The magnet body of a spring-applied brake holds a 24 V, 10 W coil and four springs, 4.8 mm thick and 12 mm long with the brake closed, at 26 N each. Heights run forward from its back, angles from x as seen from the front. An end shield stops at -0.2 mm; in its 26 mm bore lies a bearing that the yoke must clamp by its outer ring at -1.5 mm. Three M3 screws at 1, 121 and 241 degrees and a 3 mm dowel at 181 degrees, on radius 16.5 mm, come from the shield. The armature lies at 18.2 mm and is pulled back 0.2 mm against 110 N. Three M2.5 screws on radius 21.5 mm, at the same angles as the M3, hold the brake's front. A 13 mm shaft passes through, the housing bore is 49 mm, and leads along its wall at 61 degrees reach in to 21.3 mm. The coil's own two leads, 1 mm thick, leave to the rear at the same angle, into a pocket of the shield that is 7.6 mm wide and runs outward from radius 14.7 mm. 600 a year.

The yoke has to lead magnetic flux round the coil, so it is mild steel, turned from bar and zinc-plated. A groove from radius 14 to 19 mm, 13 mm deep, takes the coil and leaves two ring poles. The estimated pull is 300 N with a hot coil, to be tested against the 110 N of the springs.

The springs sit in 5 mm pockets in the inner pole, on radius 10.5 mm, with 1 mm of wall on both sides. The pockets are 11.8 mm deep, so each spring reaches the armature across the gap. The M2.5 threads lie in the middle of the outer pole.

A 25.97 mm spigot, 1.5 mm long, clamps the bearing; it is relieved to 22 mm inside to stay off the inner ring. The 5 mm back takes the M3 threads, the dowel and a 3 mm lead hole. A flat at 20.9 mm lets the motor leads pass.

The model, in CadQuery:

```python
"""Brake yoke."""

import math
import cadquery as cq

PILOT_PLAY = 0.03
PITCH = {2.5: 0.45, 3: 0.5, 4: 0.7, 5: 0.8}
DRILL_POINT = 140
DOWEL_SLIP = 3.04
LEAD_ANGLE = 61
REAR_BEARING = (10, 26, 8)
YOKE_D, YOKE_L, YOKE_BACK, YOKE_BORE, YOKE_SPIGOT = 48, 18, 5, 14, 1.5
YOKE_FLAT = 20.9
COIL_R = 16.5
COIL_W = 5
YOKE_LEAD_D = 3
SPRINGS, SPRING_R, POCKET_D = 4, 10.5, 5
SPRING_L = 12
BRAKE_GAP = 0.2
SPACER_R = 21.5
SPACER_THREAD = 6


def turn_xy(point, angle):
    c, s = math.cos(math.radians(angle)), math.sin(math.radians(angle))
    return (c * point[0] - s * point[1], s * point[0] + c * point[1], *point[2:])


def polar(radius, angle):
    return turn_xy((radius, 0), angle)


def around(point, count, first=0):
    return [turn_xy(point, first + k * 360 / count) for k in range(count)]


YOKE_HOLES = around((COIL_R, 0), 3, LEAD_ANGLE + 60)
YOKE_DOWEL = polar(COIL_R, LEAD_ANGLE + 120)
SPACER_ANGLE = LEAD_ANGLE + 60
SPACER_HOLES = around((SPACER_R, 0), 3, SPACER_ANGLE)
SPRING_HOLES = around((SPRING_R, 0), SPRINGS, 45)


def chamfered(corners):
    """The points (radius, z) of a turned section, with its chamfers cut."""
    plain = [cq.Vector(c[0] / 2, c[1]) for c in corners]
    points = []
    for k, (corner, here) in enumerate(zip(corners, plain)):
        ends = [here + (plain[n % len(plain)] - here).normalized() * corner[2] for n in (k - 1, k + 1)] if corner[2:] else [here]
        points += [(p.x, p.y) for p in ends]
    return points


def turned(corners):
    return cq.Workplane("XZ").polyline(chamfered(corners)).close().revolve(360, (0, 0, 0), (0, 1, 0))


def point_depth(d):
    return d / 2 / math.tan(math.radians(DRILL_POINT / 2))


def pilot_hole(d, depth):
    """Diameter and depth of the drilled hole under a thread."""
    return d - PITCH[d], depth + 3 * PITCH[d]


def blind_hole(d, depth, drill_d, drill_depth):
    """A tapped or reamed hole that goes down from z = 0, with the drill's end beneath it."""
    return turned([(0, 0), (d, 0), (d, -depth), (drill_d, -depth), (drill_d, -drill_depth), (0, -drill_depth - point_depth(drill_d))])


def tapped(d, depth):
    return blind_hole(d, depth, *pilot_hole(d, depth))


YOKE_PILOT, YOKE_RELIEF = REAR_BEARING[1] - PILOT_PLAY, REAR_BEARING[1] - 4
YOKE = [
    (YOKE_PILOT, -YOKE_SPIGOT, 0.3), (YOKE_PILOT, 0), (YOKE_D, 0, 0.5), (YOKE_D, YOKE_L, 0.3),
    (YOKE_BORE, YOKE_L), (YOKE_BORE, -0.5), (YOKE_RELIEF, -0.5), (YOKE_RELIEF, -YOKE_SPIGOT),
]
POCKET_DEPTH = SPRING_L - BRAKE_GAP
LEAD_FLAT = cq.Plane(origin=(*polar(YOKE_FLAT, LEAD_ANGLE), 0), normal=(*polar(1, LEAD_ANGLE), 0))

part = turned(YOKE).cut(cq.Workplane(LEAD_FLAT).rect(2 * YOKE_D, 2 * YOKE_D).extrude(YOKE_D))

# room for the coil, between the two poles
coil_room = (
    cq.Workplane("XY", origin=(0, 0, YOKE_BACK))
    .circle(COIL_R + COIL_W / 2)
    .circle(COIL_R - COIL_W / 2)
    .extrude(YOKE_L)
)
part = part.cut(coil_room)

part = (
    part.copyWorkplane(cq.Workplane("XY", origin=(0, 0, YOKE_L)))
    .pushPoints(SPRING_HOLES)
    .hole(POCKET_D, POCKET_DEPTH)
)

spacer_hole = tapped(2.5, SPACER_THREAD)
for x, y in SPACER_HOLES:
    part = part.cut(spacer_hole.translate((x, y, YOKE_L)))

back = cq.Workplane("XY", origin=(0, 0, YOKE_BACK))
part = part.copyWorkplane(back).pushPoints([YOKE_DOWEL]).hole(DOWEL_SLIP)
part = part.copyWorkplane(back).pushPoints(YOKE_HOLES).hole(3)
part = part.copyWorkplane(back).pushPoints([polar(COIL_R, LEAD_ANGLE)]).hole(YOKE_LEAD_D)

result = part
```
